We need 1,200 a year of the moving half of a drone arm's hinge. It joins a carbon tube, 25 mm outside and 22 inside, to a clevis, and folds down 75°.

Take the arm axis as y = z = 0, x outward, z up, with the clevis's stop face at x = 0.

- The stop lies on both sides of an 18.1 mm slot, out to y = ±15.
- The hinge is a 6 mm shoulder screw at x = −7.5, z = −8, with a 0.5 mm friction washer against each cheek.
- A locking pin, 6 mm, comes from +y, 16 mm from the hinge at 103° from +x towards +z. It reaches in to y = 4.5, and must hold the arm both out and folded.
- Folded, the arm rests on a toe that touches a 27 mm cylinder round its axis, from x = 7 to 12.
- A 7 mm harness runs along the axis, past the hinge, and enters the arm through a push-in rubber grommet, which needs an 8.8 mm hole.

The rotor lifts 57 N at x = 410. Expect dust, rain and daily folding.

Most of this is round, so I turn it from 6061-T6 bar and mill only the hinge end. Hard anodising protects the eyes and the faces that rub.

The tube bonds into a 25.1 mm bore, 40 mm deep, and two rivet holes at x = 35 back up the glue. Outside it is 27 mm, as the toe wants, and grows to a 30 mm collar whose face meets the stop.

Inboard stand two blades, each 4 mm thick and 17 mm over both, which fits the slot with its washers. The 9 mm between them lets the harness pass above the pin. Thrust gives 23.8 N m and about 1.2 kN at the pin, or 600 / (4 × 6) = 25 MPa in each eye.

The blades are sectors of 22 mm radius. One has two 6.1 mm holes, 75° apart, and the locking pin rides on its face from one to the other.

The model, in FreeCAD:

```python
"""Root sleeve."""

import math
import FreeCAD as App
import Part
from FreeCAD import Vector

RIVET_HOLE = 3.3
LEAD_IN = 0.4
BOND_GAP = 0.1  # on the diameter of a bonded socket
X = Vector(1, 0, 0)
Y = Vector(0, 1, 0)
SIDES = (1, -1)


def polar(r, angle):
    return (r * math.cos(math.radians(angle)), r * math.sin(math.radians(angle)))


TUBE_D = 25
FOLD = 75
HINGE = (-7.5, -8)
HINGE_EYE = 6.02
LATCH_R = 16
LATCH_ANGLE = 103
LATCH_HOLE = 6.1
SLEEVE_D, SLEEVE_L, SLEEVE_FLOOR = 27, 45, 5
COLLAR_D, COLLAR_L = 30, 3
BLADES_W, BLADES_GAP, BLADE_R = 17, 9, 22  # the blades are sectors, on which the latch rides from hole to hole
SLEEVE_TAIL = HINGE[0] - BLADE_R - 0.5  # of the turned blank
SLEEVE_RIVETS = [(Vector(35, s * SLEEVE_D / 2, 0), Y * s) for s in SIDES]
HARNESS_HOLE = 8.8


def holes(places, d, depth):
    """Cutters that go in from each place, a point and the direction out of the face."""
    return [Part.makeCylinder(d / 2, depth, p, -out) for p, out in places]


def countersunk(places, d, size):
    """A 90 degree chamfer of that width on the mouth of a hole."""
    return [Part.makeCone(d / 2 + size, d / 2, size, p, -out) for p, out in places]


def block(xs, ys, zs):
    return Part.makeBox(*[b - a for a, b in (xs, ys, zs)], Vector(xs[0], ys[0], zs[0]))


def about_hinge(r, angle):
    x, z = polar(r, angle)
    return (HINGE[0] + x, HINGE[1] + z)


LATCH, LATCH_FOLDED = about_hinge(LATCH_R, LATCH_ANGLE), about_hinge(LATCH_R, LATCH_ANGLE + FOLD)

tail, bore = SLEEVE_TAIL, (TUBE_D + BOND_GAP) / 2
profile = [(tail, HARNESS_HOLE / 2), (SLEEVE_FLOOR, HARNESS_HOLE / 2), (SLEEVE_FLOOR, bore), (SLEEVE_L - LEAD_IN, bore), (SLEEVE_L, bore + LEAD_IN),
           (SLEEVE_L, SLEEVE_D / 2), (COLLAR_L + 1.5, SLEEVE_D / 2), (COLLAR_L, COLLAR_D / 2), (tail, COLLAR_D / 2)]
wire = Part.makePolygon([Vector(x, r, 0) for x, r in profile + profile[:1]])
part = Part.Face(wire).revolve(Vector(0, 0, 0), X, 360)
for y in ((BLADES_W / 2, COLLAR_D), (-BLADES_GAP / 2, BLADES_GAP / 2), (-COLLAR_D, -BLADES_W / 2)):
    part = part.cut(block((tail, 0), y, (-COLLAR_D, COLLAR_D)))

# the blades' outline leaves the turned rim standing beside the shoulder
arc = [about_hinge(BLADE_R, angle) for angle in (100, 150, 200)]
corners = [arc[-1], (tail - 1, arc[-1][1]), (tail - 1, COLLAR_D), (-3, COLLAR_D), (-3, COLLAR_D / 2), arc[0]]
arc = [Vector(x, -BLADES_W, z) for x, z in arc]
corners = [Vector(x, -BLADES_W, z) for x, z in corners]
edges = [Part.Arc(*arc).toShape()]
edges += [Part.LineSegment(a, b).toShape() for a, b in zip(corners, corners[1:])]
part = part.cut(Part.Face(Part.Wire(edges)).extrude(Y * (2 * BLADES_W)))

eye = [(Vector(HINGE[0], BLADES_W / 2, HINGE[1]), Y)]
mouths = [(Vector(x, BLADES_W / 2, z), Y) for x, z in (LATCH, LATCH_FOLDED)]
cutters = holes(eye, HINGE_EYE, BLADES_W)
cutters += countersunk(eye, HINGE_EYE, 0.3)
cutters += holes(mouths, LATCH_HOLE, BLADES_W / 2)
cutters += countersunk(mouths, LATCH_HOLE, 0.3)
cutters += holes(SLEEVE_RIVETS, RIVET_HOLE, 3)
for cutter in cutters:
    part = part.cut(cutter)

result = part.removeSplitter()
Part.show(result)
```
